Status lamps sit deep inside a small controller, where nobody can see them. This part brings their light up to the top of the cover as one bright bar.

Heights are from the circuit board's upper face, widths from the centre of the lamp row:
- lamps: a row at most 6 mm wide; keep the first 1.5 mm above the board free;
- cover: underside at 23, top at 25, with a slot 18.4 × 2.2 mm through it;
- a flat rib, 18 mm wide, runs 4 mm down from the cover along one long side of the slot;
- the light must end flush with the cover's top, and the part must not be pushed out through the slot;
- room inside: 22.8 mm wide, 3 mm thick;
- no load but a fingertip's press from above; 200 a year.

Light has to travel about 23 mm and spread from 6 to 18 mm on the way. A flat piece of clear 2 mm acrylic does that, and the laser leaves its edges clear, so they need no polishing.

The foot is 6 mm wide and stops 1.6 mm above the board, clear of the lamps. From there the sides open in straight lines to 21 mm, which lets the light fan out.

At the cover's underside the width steps back to 18 mm. The two 1.5 mm shoulders stop the guide at the right height, so its end comes flush without a gauge, and it can't come out through the top. The last 2 mm fill the slot, with 0.2 mm at each end for glue. The flat face is glued to the rib, which takes a fingertip's press.

CAD program (CadQuery, mm):

```python
"""Light guide, drawn flat, with y up from its foot.

SHELL_H, LID_Z, BOX_H and GUIDE_Z count from the controller's floor, 6 below the circuit board's upper face.
"""

import cadquery as cq

SHELL_H, BAND_H, LID_T = 26.6, 2.4, 2
LID_Z = SHELL_H + BAND_H
BOX_H = LID_Z + LID_T
GUIDE_T, GUIDE_TOP, GUIDE_SHOULDER, GUIDE_FOOT, GUIDE_Z = 2, 18, 21, 6, 7.6  # light guide over the status lamps


def light_guide_corners():
    """From its foot up; the shoulders stop under the lid."""
    top, shoulder = BOX_H - GUIDE_Z, LID_Z - GUIDE_Z
    half = [(GUIDE_FOOT / 2, 0), (GUIDE_SHOULDER / 2, shoulder - 2), (GUIDE_SHOULDER / 2, shoulder), (GUIDE_TOP / 2, shoulder), (GUIDE_TOP / 2, top)]
    return half + [(-x, y) for x, y in reversed(half)]


result = cq.Workplane("XY").polyline(light_guide_corners()).close().extrude(GUIDE_T)
```
